Cable trays run along the outside of a gantry's base beams. Please design the bracket that carries them.

All sizes are from the point midway between its two beam screws, on the beam's side face. The screws are M6 cap screws, 20 mm apart along the beam, with heads 6 mm high. The tray is a 56 mm wide sheet channel with 18 mm sides. Its middle runs 38 mm out from the beam and its underside lies 16 mm below the screws. M4 screws come down through its 1.5 mm floor at 26 and 50 mm out, and a nut underneath would be hard to hold. They are 8 mm long, or 10 where they also hold the 4 mm thick end of a cable chain. The beam ends 20 mm below the screws, and nothing should hang lower. Cables weigh little, but somebody will lean on the tray: allow 150 N at its middle. Volume is 400 a year, four to a machine.

An angle bent from 3 mm S355 sheet does this with one laser cut and one fold. The shelf is 62 mm long and 40 wide. Its top is 16 mm below the screws and its underside 19, so it stays above the beam's lower edge.

The wall leg rises 36 mm from the shelf's underside and takes the two M6. Their heads end 9 mm from the beam, and the tray's side starts at 10, so the tray clears them.

Leaning on the tray bends the wall leg most where the two 6.6 mm holes leave 26.8 mm of width: 150 N x 36.5 mm / 40 mm³ = 136 MPa. S355 yields at 355.

The M4 holes are tapped straight into the shelf, which saves holding nuts from below. Four turns of thread are enough for a light tray. But the screws come out underneath: 8 mm ones end 22.5 mm below the beam screws and the 10 mm ones, through the chain's end, 20.5, past the beam's edge at 20. No shape of bracket alters that, since the tray's height is given. So the tray's designer is asked for 6 mm screws in place of the 8 mm ones, and for a 0.8 mm washer under every head, the 10 mm screws' too. All tips then end at 19.7, and still reach through the whole thread. The free corners are rounded to 2 mm, since hands reach past them.

CAD program (FreeCAD, mm):

```python
"""Tray bracket."""

import math

import FreeCAD as App
import Part
from FreeCAD import Vector

M6_CLEAR = 6.6
M4 = 4
X_TRAY_OUT = 38
X_TRAY_SCREW = 12
ANGLE_T, ANGLE_W, ANGLE_H, ANGLE_L, ANGLE_DROP, ANGLE_SCREW = 3, 40, 36, 62, 19, 10
STRIP_R = 2


def pair(half, middle=0):
    return (middle - half, middle + half)


thickness = ANGLE_T
width = ANGLE_W
bottom = -ANGLE_DROP
top = ANGLE_H - ANGLE_DROP

# The bend's radius is 1.5 * thickness at mid-thickness
inner = thickness
outer = 2 * thickness
bend_y, bend_z = -outer, bottom + outer


def at(y, z):
    """A point of the profile, on the sheet's -X side."""
    return Vector(-width / 2, y, z)


def bend_middle(radius):
    return at(bend_y + radius * math.sqrt(0.5), bend_z - radius * math.sqrt(0.5))


profile = Part.Wire([
    Part.LineSegment(at(-ANGLE_L, bottom), at(bend_y, bottom)).toShape(),
    Part.Arc(at(bend_y, bottom), bend_middle(outer), at(0, bend_z)).toShape(),
    Part.LineSegment(at(0, bend_z), at(0, top)).toShape(),
    Part.LineSegment(at(0, top), at(-thickness, top)).toShape(),
    Part.LineSegment(at(-thickness, top), at(-thickness, bend_z)).toShape(),
    Part.Arc(at(-thickness, bend_z), bend_middle(inner), at(bend_y, bottom + thickness)).toShape(),
    Part.LineSegment(at(bend_y, bottom + thickness), at(-ANGLE_L, bottom + thickness)).toShape(),
    Part.LineSegment(at(-ANGLE_L, bottom + thickness), at(-ANGLE_L, bottom)).toShape(),
])
sheet = Part.Face(profile).extrude(Vector(width, 0, 0))

# Corners at both ends of the strip
tips = []
for edge in sheet.Edges:
    c = edge.CenterOfMass
    at_side = abs(abs(c.x) - width / 2) < 1e-3
    at_end = abs(c.y + ANGLE_L) < 1e-3 or abs(c.z - top) < 1e-3
    if at_side and at_end:
        tips.append(edge)
sheet = sheet.makeFillet(STRIP_R, tips)

# Clear holes for the beam's screws, tapped holes for the tray's
holes = [Part.makeCylinder(M6_CLEAR / 2, thickness, Vector(x, -thickness, 0), Vector(0, 1, 0))
         for x in pair(ANGLE_SCREW)]
holes += [Part.makeCylinder(M4 / 2, thickness, Vector(0, y, bottom), Vector(0, 0, 1))
          for y in pair(X_TRAY_SCREW, -X_TRAY_OUT)]

result = sheet.cut(holes)
Part.show(result)
```
